Each side of a robot's steel hull needs a mount for a floating mower deck. One design must serve both sides. Positions are forward and up from the deck's hinge axis, in mm.

The hull's front edge is at -18 and its underside at +15. The hinge bush is clamped by an M10 bolt. The deck's lug swings 6 mm outside the hull's wall. An M10 bolt for a rubber stop goes into the hull at (-38, +90). With the deck 30 degrees up, an 8 mm latch pin enters at (0, +90). An M12 × 1 proximity switch looks outward at (-6, +65).

The deck's hood has its rear wall at +17 and its top at +39. It swings from 8 degrees down to 30 up, and about 4 further as the stops give. The robot is also lifted or dragged here by a shackle with an 18 mm pin: 1,500 N on one side. Ten a year.

Everything lies in one plane beside the hull, so a flat plate does all the jobs. The lug leaves 6 mm; I use 5 mm S235, which keeps 1 mm of play, and weld it to the hull's side over a 35 mm overlap.

The hinge hole is 10.5 mm in a boss of 15 mm radius, 2 mm short of the hood's rear wall. Above it the front edge draws back to a neck, so the hood's corner swings past. The stop's bolt has an 11 mm hole, and the latch pin a 9.5 mm one. The switch's hole is tapped and lies ahead of the hull, so its locknut can be reached.

At the top is a 20 mm eye with at least 10.5 mm of metal round it: 1,500 / (2 × 10.5 × 5) = 14 MPa. With all holes in both plates, left and right are the same laser-cut part.

The model, in CadQuery:

```python
"""Mower mount. A cheek, welded on the hull's side: hinge, buffer, latch hole and tow eye. Its neck stays clear of the hood and its seams when a buffer gives; x forward, y up, from the robot's origin, so that the hinge axis lies at (378, 75)"""

import math
import cadquery as cq

CLEAR = {3: 3.4, 4: 4.5, 5: 5.5, 6: 6.6, 8: 9, 10: 11}
HULL_Z0 = 90
HINGE, FLOAT, HINGE_BUSH = (378, 75), (-8, 30), (10.5, 16, 10)  # y, z; degrees down and up; bore, outside, length
CHEEK_T = 5
CHEEK_REAR = 325
TOW_EYE = (380, 215, 20)
LUG_R = 16
CHEEK_NECK = (368, 118)
LIFT_AT, LIFT_SWITCH = (372, 140), (12, 45)
LIFT_FLAGS = (71, 101)
BUFFER_D, BUFFER_R = 40, 98  # a rubber ring on each cheek ends the float both ways: diameter, distance from the hinge
BUFFER_HALF = math.degrees(math.asin(BUFFER_D / 2 / BUFFER_R))
BUFFER_ANGLE = LIFT_FLAGS[0] + FLOAT[1] + BUFFER_HALF
BUFFER_AT = (HINGE[0] + BUFFER_R * math.cos(math.radians(BUFFER_ANGLE)), HINGE[1] + BUFFER_R * math.sin(math.radians(BUFFER_ANGLE)))
LATCH_AT = (423, 153)
LATCH_HOLE = 9.5


def swung(angle, y, z, about=HINGE):
    """Where a point of the mower lies when it has swung up by angle."""
    c, s = math.cos(math.radians(angle)), math.sin(math.radians(angle))
    dy, dz = y - about[0], z - about[1]
    return about[0] + dy * c - dz * s, about[1] + dy * s + dz * c


boss = [swung(angle, HINGE[0] + LUG_R - 2, HINGE[1]) for angle in (220, 60)]
y, z, bore = TOW_EYE
cheek = (
    cq.Workplane("XY")
    .polyline([(CHEEK_REAR, HULL_Z0 + 8), *boss, CHEEK_NECK, (y + bore - 4, LIFT_AT[1] + 10), (y + bore, z), (y, z + bore), (CHEEK_REAR, z)])
    .close()
    .extrude(CHEEK_T)
    .union(cq.Workplane("XY").pushPoints([HINGE]).circle(LUG_R - 1).extrude(CHEEK_T))
    .union(cq.Workplane("XY").pushPoints([(y, z)]).circle(bore + 0.5).extrude(CHEEK_T))
)
for at, diameter in (
    (HINGE, HINGE_BUSH[0]),
    ((y, z), bore),
    (LIFT_AT, LIFT_SWITCH[0]),
    (swung(FLOAT[1], *LATCH_AT), LATCH_HOLE),
    (BUFFER_AT, CLEAR[10]),
):
    cheek = cheek.cut(cq.Workplane("XY").pushPoints([at]).circle(diameter / 2).extrude(CHEEK_T))

result = cheek
```
